You are designing the sliding bar that turns a small clamp screw by hand. The screw is 8 mm thick where the bar passes through it, in a 4.2 mm cross hole. The bar must slide freely from end to end.

A 10 mm ball closes each end. Measured from the bar's middle, the balls' centres are at 25.5 mm each way. Each ball has a flat 4.5 mm inside its centre, and from that flat an M3 thread 5.8 mm deep. The balls must seat firmly on their flats.

Reckon with a 50 N push on one ball, with the bar slid right out so that the other ball touches the screw. The loaded ball's centre is then 42 mm from the screw's axis. Indoor use, handled daily; 1,000 a year.

Slid right out, the bar is a cantilever from the screw's surface: 50 N × 38 mm = 1.9 N m. The cross hole allows a 4 mm bar, whose section modulus is 6.3 mm³, so the stress is about 300 MPa. Mild steel would bend. Drawn C45 has the margin, and bright bar already has the diameter and the surface for sliding.

The balls' flats are 21 mm from the middle, so the plain length is 42 mm. Each end carries an M3 stud 4.8 mm long, 1 mm short of the ball's thread, so it can't bottom first. A relief 2.3 mm across and 1.3 mm wide at its root lets the ball run right up to the shoulder.

Both ends are turned by the same program, and the bar is nickel plated against sweat.

CAD program (build123d, mm):

```python
"""Handle bar."""

from build123d import *

M3 = 3
EDGE = 0.3  # chamfer on turned edges
HANDLE_D = 4
BALL_SPACING = 51
BALL_SEAT = 4.5
HANDLE_STUD_L, HANDLE_RELIEF_D, HANDLE_RELIEF_W = 4.8, 2.3, 1.3  # M3
HANDLE_L = BALL_SPACING - 2 * BALL_SEAT


def section(points):
    """A half section (radius, z) to revolve about z."""
    with BuildSketch(Plane.XZ) as half:
        Polygon(*points, align=None)
    return half.sketch


half, stud, root = HANDLE_L / 2, M3 / 2, HANDLE_RELIEF_D / 2
end = [(HANDLE_D / 2, half), (root, half), (root, half + HANDLE_RELIEF_W), (stud, half + HANDLE_RELIEF_W), (stud, half + HANDLE_STUD_L - EDGE), (stud - EDGE, half + HANDLE_STUD_L), (0, half + HANDLE_STUD_L)]
with BuildPart() as bar:
    revolve(section([(r, -z) for r, z in end[::-1]] + end))

result = bar.part
```
